At the back of an indoor delivery robot one removable part must keep the battery in, carry the rear skirt and aim a drop sensor at the floor; 1,500 a year. With the robot's centre at floor level as datum and y rearward (mm), the base plate's flat edge at y = 227 has M4 threads at x = ±20, z = 104, the deck above (z = 211 to 214) has slots 20.6 x 3.6 at x = ±26, y = 228.5, and the skirt bears at y = 230 with M4 screws at z = 82 and 164. The pack ends at y = 203, spans x = ±78 and z = 109 to 189, and wants foam pads squeezed to 4; the sensor, with holes 30 apart and a 20 x 12 window, must see the floor near y = 248 from inside the skirt, whose lower edge is at z = 36 and y = 231.5 to 234.5, and a trolley may hit the upper skirt screw with 500 N.

A trolley's knock should end in the frame and not in the battery, so the part spans from base plate to deck like a short beam. It is 3 mm S235, laser-cut, bent five times and powder coated.

Two screws hold the foot. At the top, two tongues 16 mm wide enter the deck's slots, so the technician hooks them in, swings the strap home and handles only two screws. Of 500 N at z = 164, 60/107 reaches the tongues: 280 N. Just above the wings, 42 mm below the deck, that gives 280 × 42/102 mm³ = 115 MPa, half the yield.

The wings, 40 mm tall, turn forward and then outward, to flanges at y = 207 that press the pads on the pack. They also stiffen the face where the skirt screw pulls.

Below the plate the face narrows to a 42 mm tab, bent so that the sensor looks 35 degrees rearward of straight down, under the skirt's edge. The skirt's threads are tapped directly in the sheet.

The part in FreeCAD (millimetres):

```python
"""Battery strap. Spans from the base plate's edge, where it is screwed, to two slots in the lower deck, so that a knock on the rear skirt half goes into the frame.

The return flanges of its wings press foam pads on the pack, and its foot carries the stern drop sensor."""

import math
import FreeCAD as App
import Part
from FreeCAD import Vector

WALL = 3
SKIRT_SCREW_ZS = (82, 164)
CARRIER_Y = 230
PLATE_Z = 100
PLATE_T = 8
BATTERY, BATTERY_Y = (156, 164, 80), 121  # 7 x 6 cells of size 21700 and 5 Ah
STRAP_W = 80
STRAP_Z = (129, 169)
STRAP_SCREW_X = 20
STRAP_FACE_X, STRAP_FLANGE_X, STRAP_TONGUE_W, STRAP_LIFT = STRAP_W / 2 - 2 * WALL, 70, 16, 5
END_PAD_FITTED = 4
DROP_HOLES = 30
DROP_WINDOW, STERN_KNEE_Z, STERN_TILT, STERN_TAB, STERN_SEAT = (20, 12), 68, 35, (42, 37), 24  # the tab that aims the stern drop sensor under the skirt's edge
DECK_T = 3
LOWER_Z = 214
CLEAR = {3: 3.4, 4: 4.5, 5: 5.5, 6: 6.6}  # clearance holes
AHEAD = Vector(0, -1, 0)
ASTERN = Vector(0, 1, 0)
SIDES = (1, -1)  # left, right


def both(*points):
    """Points of the left side, then their twins on the right."""
    return [(s * p[0], *p[1:]) for s in SIDES for p in points]


def outline(points):
    """A closed outline; a third number in a point rounds that corner."""
    corners = [Vector(p[0], p[1], 0) for p in points]
    starts, ends, arcs = [], [], []
    for i, p in enumerate(corners):
        r = points[i][2] if len(points[i]) > 2 else 0
        if not r:
            starts.append(p)
            ends.append(p)
            arcs.append(None)
            continue
        u = (corners[i - 1] - p).normalize()
        v = (corners[(i + 1) % len(corners)] - p).normalize()
        half = u.getAngle(v) / 2
        start, end = p + u * (r / math.tan(half)), p + v * (r / math.tan(half))
        middle = p + (u + v).normalize() * (r / math.sin(half) - r)
        starts.append(start)
        ends.append(end)
        arcs.append(Part.Arc(start, middle, end).toShape())
    edges = []
    for i, arc in enumerate(arcs):
        if arc:
            edges.append(arc)
        edges.append(Part.LineSegment(ends[i], starts[(i + 1) % len(starts)]).toShape())
    return Part.Face(Part.Wire(edges))


def peg(at, way, d, length):
    """A round boss or bore from a point."""
    return Part.makeCylinder(d / 2, length, Vector(*at), way)


def folded(points, t, plane, width):
    """Sheet t thick to the left of a line of corners, bent with an inner radius of t; width lies evenly about the plane."""
    corners = [Vector(p[0], p[1], 0) for p in points]
    ways = [(b - a).normalize() for a, b in zip(corners, corners[1:])]
    near, far = [], []
    for p, u, v in zip(corners, ways[:1] + ways, ways + ways[-1:]):
        turn = u.cross(v).z
        q = p + Vector(-u.y - v.y, u.x + v.x, 0) * (t / (1 + u.dot(v)))
        radii = (0, 0) if abs(turn) < 1e-6 else (2 * t, t) if turn > 0 else (t, 2 * t)
        near.append((p.x, p.y, radii[0]))
        far.append((q.x, q.y, radii[1]))
    solid = outline(near + far[::-1]).extrude(Vector(0, 0, width))
    solid.translate(Vector(0, 0, -width / 2))
    return solid.transformed(plane.toMatrix())


def mirrored(points):
    """A closed outline from the corners of its left half."""
    return [*points, *[(-p[0], *p[1:]) for p in points[::-1] if p[0]]]


LOWER_UNDER = LOWER_Z - DECK_T
STRAP_SCREWS = both((STRAP_SCREW_X, CARRIER_Y - WALL, PLATE_Z + PLATE_T / 2))
STERN_KNEE = App.Placement(Vector(0, CARRIER_Y, STERN_KNEE_Z), App.Rotation(Vector(1, 0, 0), STERN_TILT))
STERN_DROP = STERN_KNEE * App.Placement(Vector(0, -STERN_SEAT, WALL), App.Rotation())
BAY_REAR = BATTERY_Y + BATTERY[1] / 2 + END_PAD_FITTED

x, tab, low = STRAP_FACE_X, STERN_TAB[0] / 2, STERN_KNEE_Z + 10
shoulder, top = LOWER_UNDER - 3, LOWER_UNDER + STRAP_LIFT - 0.5
face = [(tab, low), (x, PLATE_Z - 4, 5), (x, top, 2), (x - STRAP_TONGUE_W, top, 2), (x - STRAP_TONGUE_W, shoulder, 2)]
wing = [(STRAP_FLANGE_X, BAY_REAR + WALL), (STRAP_W / 2, BAY_REAR + WALL), (STRAP_W / 2, CARRIER_Y)]
tip = STERN_KNEE.multVec(Vector(0, -STERN_TAB[1], 0))
foot = [(tip.y, tip.z), (CARRIER_Y, STERN_KNEE_Z), (CARRIER_Y, low)]

upright = App.Placement(Vector(0, CARRIER_Y, 0), App.Rotation(Vector(1, 0, 0), 90))  # x stays, y goes up
level = App.Placement(Vector(0, 0, sum(STRAP_Z) / 2), App.Rotation())
sideways = App.Placement(Vector(0, 0, 0), App.Rotation(Vector(1, 1, 1), 120))  # x goes astern, y goes up

strap = outline(mirrored(face)).extrude(Vector(0, 0, WALL)).transformed(upright.toMatrix())
strap = strap.multiFuse([
    folded(mirrored(wing), WALL, level, STRAP_Z[1] - STRAP_Z[0]),
    folded(foot, WALL, sideways, STERN_TAB[0]),
]).removeSplitter()

r = DROP_WINDOW[1] / 2
a = DROP_WINDOW[0] / 2 - r
slot = Part.Wire([
    Part.LineSegment(Vector(-a, -r, 0), Vector(a, -r, 0)).toShape(),
    Part.Arc(Vector(a, -r, 0), Vector(a + r, 0, 0), Vector(a, r, 0)).toShape(),
    Part.LineSegment(Vector(a, r, 0), Vector(-a, r, 0)).toShape(),
    Part.Arc(Vector(-a, r, 0), Vector(-a - r, 0, 0), Vector(-a, -r, 0)).toShape(),
])
drop = [Part.Face(slot).extrude(Vector(0, 0, -WALL))]
drop += [peg((s * DROP_HOLES / 2, 0, 0), Vector(0, 0, -1), 3, WALL) for s in SIDES]

holes = [tool.transformed(STERN_DROP.toMatrix()) for tool in drop]
holes += [peg(at, ASTERN, CLEAR[4], WALL) for at in STRAP_SCREWS]
holes += [peg((0, CARRIER_Y, z), AHEAD, 4, WALL) for z in SKIRT_SCREW_ZS]
for hole in holes:
    strap = strap.cut(hole)

result = strap.removeSplitter()
Part.show(result)
```
